A robot vacuum's sprung bumper moves 3.2 mm rearward and 1.8 mm to each side. We need the piece under it that keeps it on the body and guides it.

Datum: robot's centreline, nose toward −y, heights from the floor.
- Bumper: lower edge at 20.7 mm, outer radius 166.2. Six bosses for 2.2 mm screws at radius 162, at ±15°, ±50° and ±80° from the nose. It ends near y = 3.5.
- Four body tabs, from 21 to 23 mm up: two plain ones at ±19.5° from the nose, out to a radius of 157.5, and two with a V slot whose apex has a radius of 1.73 mm, centred at x = ±156, y = −17.
- Body parts to clear in all movements: a wall of radius 150.3; round housings of radius 21.2 about (±106, −81); sensor blocks 31.6 wide that reach radius 155.7 at 0° and ±71.7°; screw towers of radius 5.6 about (±146.5, −6.5).

Stay at least 15 mm above the floor. Yearly need: 300,000.

The tabs lie just above the bumper's lower edge, so a flat ring segment screwed under that edge traps them. Its top is at 20.7 mm, 0.3 below the tabs, so it slides freely.

Two pins of 3.4 mm stand on it and enter the V slots. Their radius is 0.03 mm less than the apex's, so they seat in it without jamming. They are straight through the tab and taper above it, which helps them in.

The inner edge has a radius of 154 mm: 3.7 from the wall, so 0.5 remains at full travel. It is cut back to 24.3 mm round the housings, and notched at the three sensor blocks.

It is also cut back to a radius of 9 mm round each of the two screw towers. They reach a radius of 152.2 mm, and when the bumper moves its full 1.8 mm sideways, which the V turns 1.5 mm rearward as well, a plain edge would run 0.1 mm into one of them. The cuts leave at least 0.7 in all movements.

The plate is only 2.2 mm thick, so a lip 0.7 mm deep along its inner edge stiffens it. Six holes are recessed by 0.8 mm for the screw heads.

It is moulded in PC-ABS, with pins and lip in the same shot. Everything draws vertically, so there are no slides.

The model, in CadQuery:

```python
"""Bumper strip."""

import math

import cadquery as cq

WALL = 2.0
BIG, SMALL = 2.9, 2.2  # thread-forming screws
CLEAR = {BIG: 3.2, SMALL: 2.5}
SIDES = (1, -1)  # left, right
BUMPER_R = 166
SPLIT_Z = 21
END_X = 164
END_Y = 3.5
END_SLOPE = 0.35
STRIP_Z, STRIP_TOP, STRIP_IN, STRIP_OUT = 18.5, 20.7, 154, 165.6
STRIP_SCREW_R, STRIP_SCREW_ANGLES = 162, (15, 50, 80)  # from the nose
GUIDE_PIN_AT = (156, -17)
GUIDE_PIN_D = 3.4
CLIFF_ANGLES = (0, 71.7, -71.7)
CLIFF_R = 150.2
CLIFF_L = 28
BRUSH_X = 106
BRUSH_Y = -81
RECESS_R = 19
TOWERS = [(146.5, -6.5), (-146.5, -6.5)]  # the body's screw towers near the strip's ends
TOWER_R = 5.6


def paired(values):
    return [side * v for v in values for side in SIDES]


def level(z):
    return cq.Workplane("XY", origin=(0, 0, z))


BRUSHES = [(side * BRUSH_X, BRUSH_Y) for side in SIDES]
STRIP_SCREWS = [
    (STRIP_SCREW_R * math.sin(math.radians(a)), -STRIP_SCREW_R * math.cos(math.radians(a)))
    for a in paired(STRIP_SCREW_ANGLES)
]


def bore(z0, z1, by=0):
    """The room inside the strip, from z0 up to z1, grown sideways."""
    height = z1 - z0
    body = level(z0).circle(STRIP_IN + by).extrude(height)
    body = body.union(level(z0).pushPoints(BRUSHES).circle(RECESS_R + 5.3 + by).extrude(height))
    # room for the bumper's side movement
    body = body.union(level(z0).pushPoints(TOWERS).circle(TOWER_R + 3.4 + by).extrude(height))
    for angle, depth in zip(CLIFF_ANGLES, (9.4, 8.1, 8.1)):
        x0, x1 = CLIFF_L / 2 + 9.5, CLIFF_L / 2 + 4
        cliff = (
            cq.Workplane("XY", origin=(0, -CLIFF_R, z0))
            .polyline([(x0, 0), (-x0, 0), (-x1, -depth), (x1, -depth)])
            .close()
        )
        if by:
            cliff = cliff.offset2D(by, "intersection")
        cliff = cliff.extrude(height).edges("|Z").edges("<Y").fillet(4 + by)
        body = body.union(cliff.rotate((0, 0, 0), (0, 0, 1), angle))
    return body


strip_h = STRIP_TOP - STRIP_Z
cut_z = STRIP_Z - 1
cut_h = STRIP_TOP - cut_z

p = cq.Workplane(
    obj=cq.Solid.makeCone(
        STRIP_OUT - strip_h * math.tan(math.radians(8)), STRIP_OUT, strip_h, cq.Vector(0, 0, STRIP_Z)
    )
)

# the lip along its inner edge
p = p.union(bore(STRIP_Z - 0.7, STRIP_Z, 1.6))
nose = (
    level(STRIP_Z - 0.7)
    .circle(STRIP_IN + 4.5)
    .extrude(0.7)
    .intersect(level(STRIP_Z - 0.7).center(0, -85).rect(118, 170).extrude(0.7))
)
p = p.union(nose)

# all that lies behind the bumper's slanted ends
slant = [(x, END_Y + END_SLOPE * (x - END_X)) for x in (125, 185)] + [(185, 185)]
behind = (
    level(cut_z)
    .polyline(slant + [(-x, y) for x, y in reversed(slant)])
    .close()
    .extrude(cut_h)
)
flank = (
    level(cut_z)
    .polyline([(BUMPER_R - 1.4, -22), (BUMPER_R + 6, -22), (BUMPER_R + 6, 12), (END_X - 0.9, 12)])
    .close()
    .extrude(cut_h)
)
p = p.cut(bore(cut_z, STRIP_TOP)).cut(behind).cut(flank).cut(flank.mirror("YZ"))

p = p.cut(level(cut_z).pushPoints(STRIP_SCREWS).circle(CLEAR[SMALL] / 2).extrude(cut_h))
p = p.cut(level(cut_z).pushPoints(STRIP_SCREWS).circle(4.6 / 2).extrude(1.8))

# guide pins
pin = (
    cq.Workplane("XZ")
    .polyline([
        (0, STRIP_TOP),
        (GUIDE_PIN_D / 2, STRIP_TOP),
        (GUIDE_PIN_D / 2, SPLIT_Z + WALL),
        (GUIDE_PIN_D / 2 - 0.6, SPLIT_Z + 3.2),
        (0, SPLIT_Z + 3.2),
    ])
    .close()
    .revolve(360, (0, 0), (0, 1))
)
for x in paired([GUIDE_PIN_AT[0]]):
    p = p.union(pin.translate((x, GUIDE_PIN_AT[1], 0)))

result = p
```
